- Turns the swing of a hand lever into the up-and-down shift of a fork in a gear shaper's feed reverser.
- Datum: outer face of the housing; distances run inward.
- Bores of 25 mm in two walls, 0 to 35 mm and 264 to 290 mm. The shaft is pushed in from outside.
- Lever hub: 20 mm bore, outside the housing from −0.6 mm, gripping the shaft as far as −27.6 mm. A wave washer of 21 mm bore lies between hub and wall. A 6 mm pin crosses hub and shaft at −14.6 mm, square to the lever.
- Collar: 25 mm bore, from 35 to 53 mm, against the inside of the outer wall. A 6 mm pin crosses it at 44 mm, parallel to the hub's.
- Fork: a level slot, 8.08 mm high and 32 mm long, from 298 to 310 mm. In neutral it is level with the shaft's axis; it moves 7.5 mm up and down, and takes up to 85 N.
- With the fork down, the lever points to the rear, 30° below level.
- The shaft must not drift endways.
- Shifted at rest, in oil mist. 40 a year.

A pin set off centre on the shaft's end lifts the fork directly, without a separate arm. It has to pass through the 25 mm bores with the shaft, so it must stay within the shaft's outline. A 7.9 mm pin at 8.5 mm off centre reaches 12.45 mm, just inside the 12.48 mm radius.

For 7.5 mm of lift each way the shaft turns asin(7.5/8.5) = 62° from neutral, 124° in all. The pin is set 32° from the lever's direction, so that the lever points 30° below level when the fork is down.

The pin is 12 mm long and enters the slot by 11 mm. At 85 N, acting 6.5 mm from its root, it bends with 0.55 N m, or 11 N/mm².

The shaft is 24.96 mm thick through both walls and drops to 19.96 mm 1 mm inside the outer face, so the washer bears on the wall and not on the step. Two 6 mm cross holes take the pins of the lever hub and of a collar behind the outer wall; between them these hold the shaft endways.

It is turned from C45, the pin in an offset set-up.

The part in CadQuery (millimetres):

```python
"""Eccentric shaft, along z. The housing's outer face lies at z = -457, and inward is +z; the lever points along +x."""

import math
import cadquery as cq


def polar(r, degrees):
    return r * math.cos(math.radians(degrees)), r * math.sin(math.radians(degrees))


PLAY = 0.04
PIN_FIT = 0.02
PIN_D = 6
COLLAR_L = 18
WALL = 20
BASE_X = 457
TOP_X = 442
TRAIN_D = 25
DOG_SHIFT = 7.5
ECCENTRIC = 8.5
ECCENTRIC_SWING = math.degrees(math.asin(DOG_SHIFT / ECCENTRIC))
ECCENTRIC_X = -160
ECCENTRIC_COLLAR = WALL - TOP_X + COLLAR_L / 2
ECCENTRIC_PIN = (7.9, 12)
LEVER_ANGLES = {"first": 13, "second": -40, "feed": -30}  # up from the rear
LEVER_HUB_L = 27
WAVE_GAP = 0.6
LEVER_PIN = 14


def cross_holes(*heights):
    """Reamed pin holes along y through a shaft along z."""
    return (
        cq.Workplane("XZ")
        .pushPoints([(0, z) for z in heights])
        .circle((PIN_D - PIN_FIT) / 2)
        .extrude(60, both=True)
    )


def make_eccentric_shaft():
    hub = -BASE_X - WAVE_GAP
    start = hub - LEVER_HUB_L
    shoulder = 1 - BASE_X
    journal = cq.Workplane("XY", origin=(0, 0, start)).circle((20 - PLAY) / 2).extrude(shoulder - start)
    body = cq.Workplane("XY", origin=(0, 0, shoulder)).circle((TRAIN_D - PLAY) / 2).extrude(ECCENTRIC_X - shoulder)
    pin = (
        cq.Workplane("XY", origin=(0, 0, ECCENTRIC_X))
        .center(*polar(ECCENTRIC, -ECCENTRIC_SWING - LEVER_ANGLES["feed"]))
        .circle(ECCENTRIC_PIN[0] / 2)
        .extrude(ECCENTRIC_PIN[1])
    )
    return journal.union(body).union(pin).cut(cross_holes(hub - LEVER_PIN, ECCENTRIC_COLLAR))


result = make_eccentric_shaft()
```
